This is the plug of a switch's removable lever: it enters a turning socket, drives it, and comes out again by a straight pull. Datum is the socket's end face, with angles anticlockwise from the rear as seen from the lever. The socket's bore is 25 mm, with three keys of 7.5 mm radius centred 17 mm from the axis at 90°, 180° and 270°, each 22 mm long; its end is 28 mm across. A 2.5 mm hole at 13 mm depth and 315° takes the ball of an M5 x 12 plunger. On the other side, the lever's 5 mm steel plate begins 6.5 mm from the datum and has a 14 mm square hole with 1.5 mm corners; an M6 x 12 screw with a 1.5 mm washer holds it. The lever's plastic leaves a 22 mm opening round the square. Torque reaches 52 Nm in a hard pull. 20,000 a year, for indoor use.

Fluted at one end and square at the other, this shape would need much milling from bar. Pressed and sintered steel gives both directly, as every outline runs along the axis.

The plug is 24.6 mm across, for 0.2 mm of play all round, and 22 mm long to use the full length of the keys. A tapered nose of 2.5 mm helps it find the socket. A 35 mm flange, 2.5 mm thick, stops on the socket's end.

Above it, a 21 mm seat carries the lever's plate steel to steel, then a 13.9 mm square drives it. The square stops 0.4 mm below the plate's far face, so the screw clamps the plate and not the spigot. At 52 Nm the loaded half of each flat sees about 190 MPa on average, more at the corners, which needs a torque test.

The M6 hole and the M5 cross hole for the plunger are machined afterwards. Zinc flake protects it, since pores would trap a plating bath.

The model, in CadQuery:

```python
"""Spigot."""

import math

import cadquery as cq

PLAY = 0.15
TUBE_D = 28
KEY_R, KEY_AT = 6, 17  # pressed keys: their radius on the socket's outside (its 1.5 mm wall makes it 7.5 in the bore), and their centres from the axis
KEYS = [
    cq.Location((0, 0, 0), (0, 0, 1), turn) * cq.Location((KEY_AT, 0, 0))
    for turn in (90, 180, 270)
]  # none at the rear, so that lever and socket fit one way only
OUTER_KEY_L = 22
SPIGOT_D = 24.6
NOSE_L = 2.5
NOSE_ANGLE = 20
FLANGE_D, FLANGE_T = 35, 2.5
SEAT_D, SQUARE, SQUARE_R, SCREW_TAP, SCREW_DRILL = 21, 14, 1.5, 13, 17  # square drive and screw in the lever's core
CATCH_AT = 13
CATCH_TURN = -45
HUB_T = 13
CORE_T = 5
COVER = (HUB_T - CORE_T) / 2
SPIGOT_TOP = FLANGE_T + COVER + CORE_T - 0.4  # short of the core's face, so that the screw clamps it


def fluted(d, corner_r=1):
    """The section that fits between the socket's keys."""
    return (
        cq.Sketch()
        .push([cq.Location((0, 0, 0), (0, 0, 1), 90)])
        .circle(d / 2)
        .reset()
        .push(KEYS)
        .circle(KEY_R + (TUBE_D - d) / 2, mode="s")
        .reset()
        .vertices()
        .fillet(corner_r)
        .reset()
    )


def tapered(d, start, length, angle):
    """A fluted prism from z = start downward, whose sides lean in by the angle."""
    inset = length * math.tan(math.radians(angle))
    return (
        cq.Workplane("XY", origin=(0, 0, start))
        .placeSketch(
            fluted(d),
            fluted(d - 2 * inset, 1 - inset).moved(cq.Location((0, 0, -length))),
        )
        .loft(ruled=True)
    )


tapped = True

square = cq.Sketch().rect(SQUARE - 0.1, SQUARE - 0.1).vertices().fillet(SQUARE_R).reset()

spigot = (
    cq.Workplane("XY")
    .placeSketch(fluted(SPIGOT_D))
    .extrude(-OUTER_KEY_L)
    .union(tapered(SPIGOT_D - 2 * PLAY, -OUTER_KEY_L, NOSE_L, NOSE_ANGLE))
    .union(cq.Workplane("XY").circle(FLANGE_D / 2).extrude(FLANGE_T))
    .union(cq.Workplane("XY").circle(SEAT_D / 2).extrude(FLANGE_T + COVER))
    .union(cq.Workplane("XY").placeSketch(square).extrude(SPIGOT_TOP))
)
if tapped:
    spigot = spigot.faces(">Z").workplane().hole(6, SCREW_TAP)  # M6
    spigot = spigot.faces(">Z").workplane().hole(5, SCREW_DRILL)
    catch = (
        cq.Workplane("YZ")
        .circle(2.5)  # M5
        .extrude(FLANGE_D, both=True)
        .rotate((0, 0, 0), (0, 0, 1), CATCH_TURN)
        .translate((0, 0, -CATCH_AT))
    )
    spigot = spigot.cut(catch)

result = spigot
```
